This tube is one side's push handle on a folding doll stroller, and it slopes at 42 degrees when open. Measured from its lower pivot rivet, it carries a rear-leg strap at 60 mm, a cross bracket at 256 mm and a hand grip at 343 mm. All sit on 4 mm rivets that run across the stroller, and the grip's socket ends 19 mm beyond its rivet. The lower end turns in a hinge channel 11.4 mm wide at its narrowest. The child pushes down with 20 N at the grip, a 90 N pull along the tube must do no harm, and the whole stroller may weigh only 0.9 kg. It is used indoors and on damp pavements; 200,000 are needed a year.

The push bends the tube most at the strap: 20 N x 283 mm x cos 42° = 4.2 N m. I take 11 x 0.6 mm steel tube, S235. With its hole the section has a modulus of 47 mm³, so the stress is 90 MPa against a yield of 235. It weighs only 0.154 g/mm, or 56 g in all.

The tube is straight, so it is only sawn to 366.5 mm, drilled in a jig and powder coated against damp. The four holes are parallel and lie at the sides of the tube, near the neutral axis of this bending, where they cost little strength. They are 4.3 mm before coating, which leaves a free fit on the 4 mm rivets. The tube runs 5 mm past the pivot and 18.5 mm past the grip's rivet, so it stops 0.5 mm short of the socket's floor.

The part in CadQuery (millimetres):

```python
"""Handle tube."""

import cadquery as cq

TUBE = 11
TUBE_WALL = 0.6
END = 5  # tube below the pivot's rivet
TUBE_HOLE = 4.3
STRAP_AT, UPPER_AT, GRIP_AT = 60, 256, 343  # up the handle tube from the main pivot
GRIP_FLOOR = 19
R = TUBE / 2

holes = [(at, 0) for at in (0, STRAP_AT, UPPER_AT, GRIP_AT)]

part = (
    cq.Workplane("YZ", origin=(-END, 0, 0))
    .circle(R)
    .circle(R - TUBE_WALL)
    .extrude(END + GRIP_AT + GRIP_FLOOR - 0.5)
)
rivet_holes = cq.Workplane("XY").pushPoints(holes).circle(TUBE_HOLE / 2).extrude(TUBE, both=True)

result = part.cut(rivet_holes)
```
